In a robot's wrist one part does two jobs: it is the right-hand pivot on which the wrist bends, and it houses the bearings of an 8 mm cross shaft that spins inside that pivot at up to 6,000 rpm. Zero is the outer face of the forearm's fork, positive outward: the fork is 5.5 mm thick with a 45 H7 bore, the wrist's 30 × 42 × 7 bearing lies from −6.5 to −13.5 and must be free to float axially, and behind it the wrist is bored to 32 mm. The cross shaft runs in two 8 × 16 × 5 bearings with C3 clearance, carries a gear that begins at −22 and a pulley that begins at 3.5, and the pivot takes about 1.3 kN radially; 1,500 caps a year.

All the fits share one axis, so the cap is turned from 6061-T6 bar, and only its screw holes need the mill. A 44.98 mm spigot centres it in the fork.

The pivot is 29.98 mm, a sliding fit in the wrist's bearing. Its shoulder stops 0.3 mm short of the inner ring, which leaves the float. At 1.3 kN the root of the pivot sees under 3 MPa.

Inside, the bore is 15.992 mm, a light press for the small bearings. One rests against a shoulder at 0 and the other against a snap ring in a groove at −18.5, so their centres stand 13.5 mm apart. The pivot ends at −21, 1 mm from the gear.

The flange is 64 mm across and 2.5 mm thick, 1 mm under the pulley. Six countersunk M3 screws sit flush in it. In a dry cell the aluminium can stay bare.

The model, in build123d:

```python
"""J6 bearing cap."""

from math import acos, cos, radians, sin, tan
from typing import NamedTuple
from build123d import *

STOCK = 2
LEAD_IN = 0.5
Z = Vector(0, 0, 1)


def polar(r, angle, centre=(0, 0)):
    return centre[0] + r * cos(radians(angle)), centre[1] + r * sin(radians(angle))


def ring(d, count, start=0, centre=(0, 0)):
    return [polar(d / 2, start + 360 * k / count, centre) for k in range(count)]


def level(z):
    """The plan (x, y) at z."""
    return Plane.XY.offset(z)


def on(plane, spots):
    return [plane.from_local_coords(spot) for spot in spots]


def traced(runs):
    """The face inside a chain of corners (one point) and arcs (three points)."""
    with BuildSketch() as sketch:
        with BuildLine():
            for run, following in zip(runs, runs[1:] + runs[:1]):
                if len(run) == 3:
                    ThreePointArc(*run)
                if (Vector(run[-1]) - Vector(following[0])).length > 1e-6:
                    Line(run[-1], following[0])
        make_face()
    return sketch.sketch.face()


def rounded(corners, inset=0):
    """An anticlockwise polygon of (u, v) or (u, v, radius), drawn in by inset."""
    runs = []
    for before, corner, after in zip(corners[-1:] + corners[:-1], corners, corners[1:] + corners[:1]):
        point = Vector(corner[:2])
        back, ahead = (Vector(before[:2]) - point).normalized(), (Vector(after[:2]) - point).normalized()
        half, middle = acos(back.dot(ahead)) / 2, (back + ahead).normalized()
        convex = 1 if ahead.cross(back).Z > 0 else -1
        point += middle * convex * inset / sin(half)
        if len(corner) == 2 or not corner[2]:
            runs.append([point])
            continue
        r = max(corner[2] - convex * inset, 0.5)
        runs.append([point + back * r / tan(half), point + middle * (r / sin(half) - r), point + ahead * r / tan(half)])
    return traced(runs)


def slab(plane, face, start, end):
    with BuildPart() as body:
        extrude(plane(start) * face, amount=abs(end - start), dir=(plane(end).origin - plane(start).origin).normalized())
    return body.part


def turned(profile, at=(0, 0, 0), way=Z):
    """A revolve of (radius, height) or (radius, height, fillet) about an axis."""
    with BuildPart() as body:
        revolve(Plane.XZ * rounded(profile), Axis.Z)
    return Plane(at, z_dir=way).location * body.part


def peg(at, way, r, length, taper=0):
    return turned([(0, 0), (r, 0), (r - taper * length, length), (0, length)], at, way)


PITCH = {3: 0.5, 4: 0.7, 5: 0.8, 6: 1, 8: 1.25, 10: 1, 12: 1.75}  # M10 is the fine thread
TAP_DRILL = {3: 2.5, 4: 3.3, 5: 4.2, 6: 5, 8: 6.8, 10: 9, 12: 10.2}
CLEARANCE = {3: 3.4, 4: 4.5, 5: 5.5, 6: 6.6}
CAP_HEAD = {3: (5.5, 2.5), 4: (7, 3), 5: (8.5, 4), 6: (10, 5), 8: (13, 6)}
WASHER = {4: (4.3, 9, 0.8), 5: (5.3, 10, 1), 6: (6.4, 12, 1.6), 8: (8.4, 23, 4)}  # M8: DIN 6340, hardened
SUNK_HEAD = 2.24
DRILL_POINT = 140


class Drilled(NamedTuple):
    """Holes that open toward way. depth is that of the full diameter."""
    points: list
    way: Vector
    d: float
    depth: float
    tap: int = 0
    thread: float = 0
    sink: float = 0
    flat: bool = False
    ream: bool = False

    def tools(self):
        r, top = self.d / 2, max(self.tap, self.d) / 2
        mouth = [(top, top - self.sink / 2), (self.sink / 2 + 0.5, 0.5)] if self.sink else [(top, 0.5)]
        if self.ream:
            foot = [(r - 0.1, -self.depth - 1), (r - 0.1, -self.depth), (r, -self.depth)]
        else:
            foot = [(r, -self.depth)] + ([(r, -self.thread), (top, -self.thread)] if self.tap else [])
        tip = foot[0][1] - (0 if self.flat else foot[0][0] / tan(radians(DRILL_POINT / 2)))
        tool = turned([(0, tip), *foot, *mouth, (0, 0.5)])
        return [Plane(point, z_dir=self.way).location * tool for point in self.points]


class Bored(NamedTuple):
    """A round seat or spot face, cut from the cored diameter out to d, or round an island. A fit has a lead-in."""
    at: tuple
    way: Vector
    d: float
    depth: float
    cored: float = 0
    island: float = 0
    fit: bool = False

    def tools(self):
        r, hub = self.d / 2, self.island / 2 or max(self.cored / 2 - 20, 0)
        outer = [(r, -LEAD_IN), (r + LEAD_IN, 0)] if self.fit and not self.island else [(r, 0)]
        inner = [(hub - LEAD_IN, 0), (hub, -LEAD_IN)] if self.fit and self.island else [(hub, 0)]
        return [turned([(hub, -self.depth), (r, -self.depth), *outer, *inner], self.at, self.way)]


class Grooved(NamedTuple):
    """A retaining ring's groove in a bore; at is its inner wall."""
    at: tuple
    way: Vector
    d: float
    width: float

    def tools(self):
        return [peg(self.at, self.way, self.d / 2, self.width)]


class Milled(NamedTuple):
    """A pocket or face: all of the outline that stands above the floor plane, toward way."""
    floor: Plane
    way: Vector
    outline: Face
    depth: float
    facing: bool = False

    def tools(self):
        return [Solid.extrude(self.floor * self.outline, self.way * self.depth)]


class Chamfered(NamedTuple):
    """A lead-in on the straight edge between a face toward way and a wall toward out; at is the edge's middle."""
    at: Vector
    way: Vector
    out: Vector
    length: float
    size: float

    def tools(self):
        section = Plane(self.at, x_dir=self.out, z_dir=self.out.cross(self.way))
        return [slab(section.offset, rounded([(0, -self.size), (0, 0), (-self.size, 0)]), -self.length / 2, self.length / 2)]


def threaded(points, way, size, length, through=False):
    thread = length + (2 if through else 1.5) * PITCH[size]
    return Drilled(points, way, TAP_DRILL[size], thread + 2 * PITCH[size], size, thread)


class Screws(NamedTuple):
    """Screws whose heads lie at points, toward way, and clamp grip."""
    points: list
    way: Vector
    size: int
    length: int
    grip: float
    head: str = "Cap"
    washer: bool = False

    @property
    def lift(self):
        return WASHER[self.size][2] if self.washer else 0

    def below(self, depth):
        return [Vector(point) - self.way * depth for point in self.points]

    def clear(self, depth=0, skip=0):
        sink = SUNK_HEAD * self.size if self.head == "Countersunk" and not skip else 0
        return Drilled(self.below(skip), self.way, CLEARANCE[self.size], (depth or self.grip) + 0.5, sink=sink)

    def clear_from_behind(self):
        return Drilled(self.below(self.grip), -self.way, CLEARANCE[self.size], self.grip + STOCK + 0.5)

    def spot(self, depth, d=0):
        return Drilled(self.below(-depth), self.way, d or (WASHER[self.size][1] if self.washer else CAP_HEAD[self.size][0]) + 1, depth, flat=True)

    def tapped(self, through=0):
        return threaded(self.below(self.grip), self.way, self.size, through or self.length - self.grip - self.lift, bool(through))

    def tapped_from_behind(self, wall):
        return threaded(self.below(self.grip + wall), -self.way, self.size, wall, True)

    def moved(self, place):
        return self._replace(points=[(place * Pos(point)).position for point in self.points], way=(place * Pos(self.way)).position - place.position)


def machine(cuts):
    """Faces and pockets, then bores and their grooves, then holes and chamfers."""
    for kind in (Milled, Bored, Grooved, Drilled, Chamfered):
        if tools := [tool for cut in cuts if isinstance(cut, kind) for tool in cut.tools()]:
            add(tools, mode=Mode.SUBTRACT)


LIGHT_PRESS = 0.008
SLIP = 0.02
FLOAT = 0.3


def hub(place, stage, r):
    """A round boss of radius r from a stage's rear to its mouth, plus stock. The cap does not use it."""
    return place * peg((0, 0, stage.rear), Z, r, stage.mouth - stage.rear + STOCK)


CAP_FLANGE, CAP_SPIGOT, CAP_D = 2.5, 45, 64
J6_CAP_SCREWS = Screws(on(level(CAP_FLANGE), ring(54, 6, 30)), Z, 3, 8, CAP_FLANGE, "Countersunk")  # flush under the belts


def stepped(outside, inside=(), edge=0.4):
    """A turned profile from z, d, z, d, ... z along its outside and its bore, both upward, chamfered at the ends."""
    def run(sizes, inward):
        points = [(d / 2, z) for low, d, high in zip(sizes[::2], sizes[1::2], sizes[2::2]) for z in (low, high)]
        (r0, z0), (r1, z1) = points[0], points[-1]
        start, end = [(r0 + inward * edge, z0), (r0, z0 + edge)], [(r1, z1 - edge), (r1 + inward * edge, z1)]
        return (start if r0 else points[:1]) + points[1:-1] + (end if r1 else points[-1:])

    return run(outside, -1) + run(inside or (outside[0], 0, outside[-1]), 1)[::-1]


def turning(profile, cuts=()):
    with BuildPart() as piece:
        revolve(Plane.XZ * rounded(profile), Axis.Z)
        machine(cuts)
    return piece.part


CROSS_SEATS = (-18.5, -5)  # of the J6 cross shaft's bearings, which stand between a retaining ring and the cap's shoulder
CROSS_GROOVE_D = 16.6
CROSS_GROOVE_WIDTH = 1.1
J6_CAP = (stepped((-21, 30 - SLIP, FLOAT - 6.5, 33, -5.5, CAP_SPIGOT - SLIP, 0, CAP_D, CAP_FLANGE),
                  (-21, 16 - LIGHT_PRESS, CROSS_SEATS[0] - CROSS_GROOVE_WIDTH, CROSS_GROOVE_D, CROSS_SEATS[0], 16 - LIGHT_PRESS, 0, 13, CAP_FLANGE)), [J6_CAP_SCREWS.clear()])


def point(place, *at):
    return [round(v, 4) for v in (place * Pos(*at)).position]


def run(start, length, finish, *ways, **words):
    """A path: start, length, the points that ways gives in its frame, and finish. The cap does not use it."""
    via = [start, length, *[point(ways[0], *at) for at in ways[1:]], finish]
    return {"via": via, **words} if words else via


result = turning(*J6_CAP)
```
